This piece joins a front landing leg to the underside of a spraying drone's frame. One design must serve the left and the right leg.

Datum: the point where the leg's axis meets the frame's flat, level underside.
- Frame: a 5 mm thick floor with three 5.5 mm holes on a 46 mm circle about the datum, at 60, 180 and 300 degrees from the direction in which the leg leans. Screws come from above, and there is no room for nuts below.
- Leg: aluminium tube 25 mm outside and 22 inside, leaning 13.2 degrees from vertical. Its end lies 9 mm from the datum along its axis. A 5.5 mm cross hole lies at 42 mm, level and square to the lean.

In the worst landing the foot pushes up with 1.1 kN, 88 mm to the side of the datum: 97 N m. Mist, fertiliser and washing. 40,000 a year.

A socket on a tilted flange answers both neighbours, and its socket and holes are symmetric about the plane of the lean, so the same piece fits either side. At 40,000 a year I die-cast it in A380, then bore, drill and paint it.

The flange is 7 mm thick and about 59 mm across. Its three M5 threads go right through, and an M5 x 12 screw uses all 7 mm. Tipping over the flange's edge, 97 N m pulls the worst screw with about 1.4 kN.

The socket is 62 mm long and bored to 25.2 mm. The bore stops 9 mm from the frame, where the narrower cast hole leaves a shoulder for the tube's end, so landing loads don't rest on the cross bolt. At the bolt's hole the wall is 3.7 mm. If the socket alone took the full moment there, it would see 97,000 / 1,650 = 59 MPa, which A380 bears well. A 0.6 mm lead-in helps the tube in.

The part in FreeCAD (millimetres):

```python
"""Front leg fixing. The origin is the datum; z runs up the leg's axis, so the frame's face is the tilted one, and x points the way that the leg leans."""

import FreeCAD as App
import Part
from FreeCAD import Vector
from math import acos, cos, degrees, radians, sin, tan


def polar(r, angle, about=(0, 0)):
    return about[0] + r * cos(radians(angle)), about[1] + r * sin(radians(angle))


def circle_of(r, count, first=0, about=(0, 0)):
    return [polar(r, first + k * 360 / count, about) for k in range(count)]


LEFT = 1
FRONT = -1
REAR = 1
ARM_Z = {FRONT: 550, REAR: 610}
CLEAR = {3: 3.4, 4: 4.5, 5: 5.5, 6: 6.6, 12: 12.5}
LEAD_IN, RIDGE_DRAFT = 0.6, 0.6
CORNER_UNDER = -38
HOOP_D = 25
LEG_AT = (170, 263)
PAD_D = 35
FOOT_X = 238
HOOP = [(223, -322, 175), (FOOT_X, -278, PAD_D / 2), (FOOT_X, -160, PAD_D / 2), (235, -82, 62), (235, 173, 62), (FOOT_X, 251, PAD_D / 2), (FOOT_X, 385, PAD_D / 2), (227, 360, 195)]
FIXING_FLANGE, FIXING_T, FIXING_D, FIXING_LENGTH, FIXING_STOP, FIXING_BOLT, FIXING_SCREW_R = 58, 7, 33, 62, 9, 42, 23
SPACE = 200  # size of the blocks that trim the casting


def boss(d, z0, z1, draft=0):
    """Round boss, d across at z0; with draft it narrows toward z1."""
    tip = d / 2 - abs(z1 - z0) * tan(radians(draft))
    base = Vector(0, 0, min(z0, z1))
    if draft:
        low, high = (d / 2, tip) if z1 > z0 else (tip, d / 2)
        return Part.makeCone(low, high, abs(z1 - z0), base)
    return Part.makeCylinder(d / 2, abs(z1 - z0), base)


def leg_line(side, end):
    """Where a leg's axis meets the frame's underside, and the way down it."""
    top, (x, y, z) = Vector(side * LEG_AT[0], end * LEG_AT[1], ARM_Z[end] + CORNER_UNDER), HOOP[0 if end == FRONT else -1]
    return top, (Vector(side * x, y, z) - top).normalize()


def fixing_flange(end):
    """The face that bears on the frame, in the socket's own axes."""
    return App.Placement(Vector(0, 0, 0), App.Rotation(Vector(0, 1, 0), degrees(acos(-leg_line(LEFT, end)[1].z))))


def fixing_holes(end):
    face = fixing_flange(end)
    down = face.Rotation.multVec(Vector(0, 0, -1))
    holes = [Part.makeCylinder(5 / 2, FIXING_T + 2, face.multVec(Vector(x, y, 0)), down) for x, y in circle_of(FIXING_SCREW_R, 3, 60)]
    holes.append(Part.makeCylinder(CLEAR[5] / 2, FIXING_D + 3, Vector(0, FIXING_D / 2, -FIXING_BOLT), Vector(0, -1, 0)))
    return holes


def fixing_casting(end):
    face = fixing_flange(end)
    under = Part.makeBox(SPACE, SPACE, SPACE, Vector(-SPACE / 2, -SPACE / 2, -FIXING_T - SPACE)).transformed(face.toMatrix())
    above = Part.makeBox(SPACE, SPACE, SPACE, Vector(-SPACE / 2, -SPACE / 2, 0)).transformed(face.toMatrix())
    gate = App.Placement(Vector(0, FIXING_FLANGE / 2, 0), App.Rotation(Vector(1, 0, 0), -RIDGE_DRAFT))
    beyond = Part.makeBox(SPACE, SPACE, SPACE, Vector(-SPACE / 2, 0, -SPACE / 2)).transformed(gate.toMatrix())

    casting = boss(FIXING_FLANGE + 2, 15, -25, 2).cut(under)
    casting = casting.fuse(boss(FIXING_D + 1, 10, -FIXING_LENGTH, 0.8))
    casting = casting.cut(above)
    casting = casting.cut(beyond)  # the gate's flat
    casting = casting.cut(boss(HOOP_D - 0.8, -FIXING_LENGTH, 10, 1.3))
    return casting.removeSplitter()


end = FRONT

fixing = fixing_casting(end)
fixing = fixing.cut(boss(HOOP_D + 0.2, -FIXING_LENGTH, -FIXING_STOP))
fixing = fixing.cut(boss(HOOP_D + 0.2 + 2 * LEAD_IN, -FIXING_LENGTH, LEAD_IN - FIXING_LENGTH, 45))
for hole in fixing_holes(end):
    fixing = fixing.cut(hole)

result = fixing.removeSplitter()
Part.show(result)
```
